- The shaft of a ski pole that a robot's leg holds and pushes with.
- Upper end: bonded into a holder's socket, 16.1 mm bore and 34 mm deep. The socket's floor is the datum.
- Lower end: 403 mm along the socket's axis and 37 mm to one side, pointing 35° off that axis toward the same side.
- A tip piece is bonded into the lower end, 20 mm deep, and is turned to suit the bore. The pole's point lies 48 mm beyond the tube.
- Working push at the point: 49 N. If the pole jams, the knee drive can put 228 N across it.
- Light weight matters, as the leg swings it fast. Ice, knocks, -20 to 40 °C; four a year.

The jammed pole sizes the section. From point to socket mouth is 413 mm, so 228 N gives 94 N m. A tube of 16 × 2 mm has a section modulus of 275 mm³, which makes 342 MPa. 7075-T6 yields at about 500 MPa; common 6061 would bend. The working push gives only 74 MPa.

The 16 mm outside leaves 0.1 mm in the socket for adhesive. The tube weighs about 100 g.

One bend brings the end to its place: 303 mm straight, 35° at 150 mm radius, then 17 mm straight. The radius is over nine diameters, so the outer wall stretches only about 5%, which this hard alloy should take. The long straight keeps the bend away from the socket, where the moment is greatest.

It is bent from drawn tube and anodised black.

The part in build123d (millimetres):

```python
"""Pole tube."""

from build123d import *

POLE_D, POLE_WALL, POLE_STRAIGHT, POLE_R, POLE_ANGLE, POLE_END = 16, 2, 303, 150, 35, 17


def tube_along(path, d, wall):
    with BuildPart() as tube:
        with BuildSketch(Plane(path @ 0, z_dir=path % 0)):
            Circle(d / 2)
            Circle(d / 2 - wall, mode=Mode.SUBTRACT)
        sweep(path=path)
    return tube.part


with BuildLine() as path:
    straight = Line((0, 0), (POLE_STRAIGHT, 0))
    bend = JernArc(straight @ 1, straight % 1, POLE_R, POLE_ANGLE)
    Line(bend @ 1, bend @ 1 + (bend % 1) * POLE_END)

result = tube_along(path.wire(), POLE_D, POLE_WALL)
```
